Squeezing a trigger opens the moving jaw of a 600 V clamp meter. This is the front half of jaw and trigger; a back half meets it at z 0. x runs from the centre line toward the trigger, y up from the foot.
- Turns 24° on a 4 mm pin at (21, 131), in a slot ending at z −8.2 and y 156.5. Beside the heel the case is hollow to z −12.4.
- Return spring: 8 mm, ends at (27, 109.5), 17 N when open.
- Finger: 50 N, up to 25 mm from the pin. The case stops the trigger 15 mm below the pin, with 60 N.
- Core: 10.5 mm thick, x 17 to 23.6 (18.3 below y 149); tip face x 0.75, heel face x 16.7 at y 135.2 to 140. It floats by 0.25 mm and may be live.
- The core's liner is 0.8 mm thick, from y 153 to 192, with a foam pad 14 × 8 × 1.5 mm on its outer side at y 160.5.
- The fixed jaw's coil reaches x 16.3 and y 146.2.
- The fixed jaw's collar reaches x 1.25.
- A guard 8.5 mm wide must continue across the slot.
- 100,000 a year.

Making the trigger part of the jaw saves a linkage. The half is injection moulded in ABS V0, which welds ultrasonically to its partner once the core is inside.

- Walls of 1.6 mm keep it light. A 0.6 mm step along the seam locates the back half.
- The 7 mm hub has a bore of 4.3 mm at the seam, so it turns freely on the pin.
- The stop's force is (50 × 25 − 17 × 22) / 15 ≈ 58 N, taken as 60 N, so a 1.2 mm rib backs the wall there, and another ties the hub to the finger's face.
- Four ribs across that face keep a glove from slipping.
- A horn 8 mm wide carries the guard across the slot.
- Beside the heel, an outside rib 2.5 mm high makes the way from the live core to the slot longer.
- The core's tip lies 0.5 mm behind plastic, in a pocket with room for the collar to swing out.

The part in build123d (millimetres):

```python
"""Moving jaw front."""

from functools import cache
from build123d import *

FACE = 15
GUARD_W = 8.5
RIB = 1.5
JAW_OUT, JAW_IN, JAW_H, BASE_H, STEP_Y = 27.4, 14.3, 10, 8, 159.5
ARCH_Y, ARCH = 166.3, [(54, 41), (18.5, 49)]  # radius and angle of the outer arcs
WINDOW_Y, WINDOW_TOP = 168, (3.4, 196.8)
TIP_GAP, JAW_EDGE, MARK_AT, MARK = 0.5, 1.5, (21.2, 169.3), (6, 0.8)
HORN_AT, HORN_L, HORN_ANGLE = (28, 145.2), 15.4, 12  # carries the guard on across the trigger's slot
KNEE, CROOK_X, CROOK_Y = ((21.6, 133), (JAW_OUT, 146)), 17.1, 146.8  # where the jaw turns in, and steps round the coil
TRIGGER = [(28.4, 143), (35.8, 124.6), (45.6, 110)]  # the finger's face
TRIGGER_FOOT = [(35.8, 103.7), (19.5, 100.2)]
TRIGGER_RIBS, TRIGGER_RIB_D = [0.32 + 0.16 * i for i in range(4)], 2.2  # along that face
JAW_WALL, JAW_PLAY, CORE_PLAY, TIP_WALL = 1.6, 0.2, 0.25, 3
WELD_STEP, WELD_H, RIDGE, MELT = 0.95, 0.6, (0.5, 0.3), 0.13  # the halves' step, the foot and height of the ridge, and the play that it fills
COLLAR_T, COLLAR_X = 0.9, 1.25  # the fixed tip's collar enters the moving tip, and both core faces lie 0.5 behind plastic
PIVOT = (21, 131)
ANCHOR = (-CROOK_X, 123.5)
PIN_D = 4
HUB_R = 3.5
DOWEL_AT = (-21, 153)
DOWEL = (3, 1.2)
SPRING_Y = 109.5
SPRING_X = 3
SPRING_L = 24
SPRING_D = 8
BARRIER_T, BARRIER_YS, BARRIER_H = 1.2, (134.5, 144), 2.5  # ribs that lengthen the way from live metal to the hand
POCKET_Y = 99.3
STOP_ARM = 15
TIE_Y = 125.6
CORE_OUT, CORE_IN, CORE_TOP, STACK = 3.8, 2.7, 2.4, 10.5  # depth under the jaw's outer side, inner side and crown
LEG_Y, LEG_H, HEEL_X, TIP_X = 137.6, 4.8, 16.7, 0.75
CORE_KNEE = (20.2, LEG_Y - LEG_H / 2), (JAW_OUT - CORE_OUT, 143.5)
SET_BACK_X, SET_BACK_Y = 18.3, 149  # above its heel the moving core steps back behind the jaw's wall
LINER = 0.8
LINER_RIBS = (164, 184)
PAD, PAD_Y, PAD_WALL = (14, 8, 1.5), 160.5, 1


def block(outline, z0, z1, taper=1, edge=0):
    """The outline at z0, narrowing by its draft toward z1, where its edge may be rounded."""
    start = Plane((0, 0, z0), z_dir=(0, 0, z1 - z0))
    with BuildPart() as solid:
        for face in outline.faces():
            prism = extrude(Pos(Z=z0) * face, abs(z1 - z0), dir=start.z_dir, mode=Mode.PRIVATE).solid()
            add(prism.draft([f for f in prism.faces() if abs(f.normal_at().Z) < 0.5], start, taper) if taper else prism)
        if edge:
            fillet(solid.edges().filter_by_position(Axis.Z, z1 - 0.01, z1 + 0.01), edge)
    return solid.part


def discs(d, *places):
    with BuildSketch() as sketch, Locations(*places):
        Circle(d / 2)
    return sketch.sketch


def slabs(w, h, *places, r=0):
    with BuildSketch() as sketch, Locations(*places):
        RectangleRounded(w, h, r) if r else Rectangle(w, h)
    return sketch.sketch


def area(x0, x1, y0, y1):
    return slabs(x1 - x0, y1 - y0, ((x0 + x1) / 2, (y0 + y1) / 2))


def band(y0=0, y1=220):
    return area(-50, 50, y0, y1)


def grown(outline, by):
    """The outline moved out by so much, in lines and true arcs."""
    if not by:
        return outline
    wire = outline.face().outer_wire().offset_2d(by, kind=Kind.INTERSECTION)
    edges = [e if e.geom_type in (GeomType.LINE, GeomType.CIRCLE) else Edge.make_three_point_arc(e @ 0, e @ 0.5, e @ 1) for e in wire.edges()]
    with BuildSketch() as sketch:
        make_face(edges)
    return sketch.sketch


def corners(sketch, *points):
    return [sketch.vertices().sort_by_distance((*p, 0))[0] for p in points]


@cache
def arch(knee, out=0, top=0):
    """The right half of the jaws' outline, so far under their side and their crown."""
    start = (JAW_OUT - out, ARCH_Y + out - top)
    with BuildSketch() as outside:
        with BuildLine():
            Polyline((-20, knee[0][1]), *knee, start)
            side = JernArc(start, (0, 1), ARCH[0][0] - out, ARCH[0][1])
            crown = JernArc(side @ 1, side % 1, ARCH[1][0] - out, ARCH[1][1])
            Polyline(crown @ 1, (-20, (crown @ 1).Y), (-20, knee[0][1]))
        make_face()
    return outside.sketch


@cache
def window():
    with BuildSketch() as inside:
        with BuildLine():
            Polyline(WINDOW_TOP, (-25, WINDOW_TOP[1]), (-25, LEG_Y + LEG_H / 2 + CORE_IN), (JAW_IN, LEG_Y + LEG_H / 2 + CORE_IN), (JAW_IN, WINDOW_Y))
            TangentArc((JAW_IN, WINDOW_Y), WINDOW_TOP, tangent=(0, 1))
        make_face()
        fillet(corners(inside, WINDOW_TOP), 2.5)
    return inside.sketch


@cache
def limb():
    """The right jaw from tip to heel."""
    return arch(KNEE) - window() - area(-30, TIP_GAP / 2, 120, 220) - area(-30, CROOK_X, 120, CROOK_Y)


@cache
def core_half(by=0):
    """The right half of the core's ring, grown by so much."""
    return grown(arch(CORE_KNEE, CORE_OUT, CORE_TOP), by) - grown(window(), CORE_IN - by)


def core_outline(moving, stock=0):
    """The fixed core carries the straight leg; both are ground at tip and heel."""
    if moving:
        knee, recess = area(HEEL_X, JAW_OUT - CORE_OUT, LEG_Y - LEG_H / 2, SET_BACK_Y), area(0, SET_BACK_X, LEG_Y + LEG_H / 2, SET_BACK_Y)
        return core_half() + knee - recess - area(-30, TIP_X - stock, 120, 220) - area(-30, HEEL_X - stock, 120, WINDOW_Y)
    return core_half().mirror(Plane.YZ) - area(HEEL_X + stock, 30, 120, 220) - area(TIP_X + stock, 30, WINDOW_Y, 220)


def round_tip(x0, x1, by, below=0, taper=0.7):
    """A half of the core's section at the tip, grown by so much."""
    top = arch(KNEE).bounding_box().max.Y - CORE_TOP
    return block(area(x0, x1, WINDOW_TOP[1] + CORE_IN - by - below, top + by), 0, STACK / 2 + by, taper)


@cache
def trigger_face():
    return Edge.make_three_point_arc(*TRIGGER)


@cache
def jaw_outline(moving):
    with BuildSketch() as jaw:
        if moving:
            with BuildLine():
                add(trigger_face())
                ThreePointArc(TRIGGER[2], *TRIGGER_FOOT)
                Polyline(TRIGGER_FOOT[1], (TRIGGER_FOOT[1][0], 125), (CROOK_X, PIVOT[1] - 1), (CROOK_X, 143), TRIGGER[0])
            make_face()
            fillet(corners(jaw, TRIGGER[2]), 2.5)
            with Locations(HORN_AT):
                SlotOverall(HORN_L, GUARD_W - 0.5, rotation=HORN_ANGLE)
            add(limb())
            fillet(corners(jaw, (JAW_OUT, 149), (29, 141.3), (TRIGGER_FOOT[1][0], 125)), 0.6)
        else:
            with BuildLine():  # a tail runs past the coil to the pin
                eye = CenterArc(ANCHOR, KNEE[0][0] - CROOK_X, 180, 270)
                Polyline(eye @ 1, (-CROOK_X, KNEE[0][1]), (-KNEE[0][0], KNEE[0][1]), eye @ 0)
            make_face()
            add(limb().mirror(Plane.YZ))
    return jaw.sketch


def seat_outline(long=2):
    half = SPRING_D / 2 + 0.3
    return area(-RIB, long, -half - RIB, half + RIB) - area(0, long + 1, -half, half)


def spring_seat(floor, long=2):
    """A pocket for the return spring's end at the origin, open toward +x."""
    return block(seat_outline(long), floor, 0, 0.5) + block(area(-1, 2, -0.6, 0.6), floor, SPRING_D / 2 + 0.3, 0)


@cache
def jaw_half(moving):
    outline, way, pin = jaw_outline(moving), 1 if moving else -1, PIVOT if moving else ANCHOR
    upper, low = limb() if moving else limb().mirror(Plane.YZ), block(band(y1=STEP_Y), -1, FACE, 0)
    tip = area(-TIP_WALL, TIP_WALL, WINDOW_Y, 220)
    with BuildPart() as jaw:
        add(block(outline & band(y1=STEP_Y + 5), 0, BASE_H, edge=JAW_EDGE) & low)
        add(block(upper - band(y1=STEP_Y - 5), 0, JAW_H, edge=JAW_EDGE) - low)
        add(block(slabs(*MARK, (way * MARK_AT[0], MARK_AT[1]), r=0.35), JAW_H, JAW_H + 0.3, 0))  # the conductor's centre
        if moving:
            add(block(discs(TRIGGER_RIB_D, *[trigger_face() @ t - Vector(0.3, 0.2) for t in TRIGGER_RIBS]), 0, BASE_H - 1.4, edge=0.8))
            add(block(area(CROOK_X + 0.2, CROOK_X + 0.2 + BARRIER_T, *BARRIER_YS), BASE_H - JAW_EDGE, BASE_H + BARRIER_H, 0.5))  # between the core and the trigger's slot
        else:
            add(round_tip(-1, COLLAR_X, CORE_PLAY + COLLAR_T))
            add(block(discs(DOWEL[0], DOWEL_AT), BASE_H, BASE_H + DOWEL[1], 0, 0.3))
        add(block(grown(outline, -JAW_WALL) & band(y1=STEP_Y + 5), 0, BASE_H - JAW_WALL, edge=0.7 if moving else 0.45) & Pos(Y=JAW_WALL) * low, mode=Mode.SUBTRACT)
        add(block(grown(upper, -JAW_WALL) - band(y1=STEP_Y - 5) - tip, 0, JAW_H - JAW_WALL, edge=JAW_WALL / 2) - Pos(Y=JAW_WALL) * low, mode=Mode.SUBTRACT)
        for y in LINER_RIBS:  # ribs, hub and seats
            add(block(band(y - 0.6, y + 0.6) & grown(upper, -1), JAW_H - JAW_WALL, STACK / 2 + LINER + JAW_PLAY, 0.5))
        add(block(discs(2 * HUB_R, pin), BASE_H - JAW_WALL, 0))
        add(block(discs(PIN_D + (0.3 if moving else 0.2), pin), 0, BASE_H, 0.6), mode=Mode.SUBTRACT)
        add(block(grown(core_outline(moving, 1), CORE_PLAY), 0, STACK / 2 + JAW_PLAY, 0.7), mode=Mode.SUBTRACT)  # windows in which the core floats
        if moving:
            add(round_tip(-1, COLLAR_X + TIP_GAP, CORE_PLAY + COLLAR_T + 0.25, 0.3), mode=Mode.SUBTRACT)  # the tip rises as it opens
            add(block(area(18, 23, 102.5, SPRING_Y + 5), 0, SPRING_D / 2 + 0.8), mode=Mode.SUBTRACT)
            add(spring_seat(BASE_H - JAW_WALL).moved(Location((SPRING_X + SPRING_L, SPRING_Y), 180)))
            add(block(area(TRIGGER_FOOT[1][0] + 1, SPRING_X + SPRING_L + 1, PIVOT[1] - STOP_ARM - 1, PIVOT[1] - STOP_ARM + 0.2), BASE_H - JAW_WALL, 0, 0.5))  # backs the wall at the open stop
            add(block((band(TIE_Y - 0.6, TIE_Y + 0.6) + area(0, PIVOT[0] + 1, TIE_Y, PIVOT[1] - HUB_R + 0.8)) & grown(outline, -1), BASE_H - JAW_WALL, 0, 0.5))  # ties the hub to the finger's face
    return jaw.part


moving = True
back = False

outline, way = jaw_outline(moving), 1 if moving else -1
wall = lambda a, b: grown(outline, -a) - grown(outline, -b)
side = lambda play: area(24 - play, 50, POCKET_Y, 160) if moving else area(-50, play - 19.5, ANCHOR[1] + HUB_R - play, 160)
seam = lambda play: band(CROOK_Y + 2 - play) + side(play) - area(play - TIP_WALL - 0.5, TIP_WALL + 0.5 - play, 190, 220)
pad_wall = lambda play: slabs(PAD_WALL + 2 * play, PAD[0] + 2 * play, (way * (JAW_OUT - WELD_STEP - 0.08 - PAD_WALL / 2), PAD_Y))
with BuildPart() as jaw:
    if back:
        add(jaw_half(moving))
        add(block(wall(WELD_STEP, JAW_WALL + 0.2) & seam(0.2), 0, WELD_H + MELT), mode=Mode.SUBTRACT)
        add(block(wall(JAW_WALL - RIDGE[0], JAW_WALL) & seam(0), WELD_H + MELT, WELD_H + MELT - RIDGE[1], 35))
        add(block(pad_wall(0.06), 0, PAD[1] / 2 + 0.4, 0.5), mode=Mode.SUBTRACT)
    else:
        add(jaw_half(moving).mirror(Plane.XY))
        add(block(wall(WELD_STEP + 0.05, JAW_WALL) & seam(0), 0, WELD_H))
        add(block(pad_wall(0), 0, PAD[1] / 2 + 0.2, 0.5))  # it holds the pad clear of the second half
        add(block(pad_wall(0), 0, JAW_WALL - JAW_H - 0.2, 0.5) - block(band(y1=STEP_Y + 1), JAW_WALL - BASE_H - 0.2, -JAW_H, 0))

result = jaw.part
```
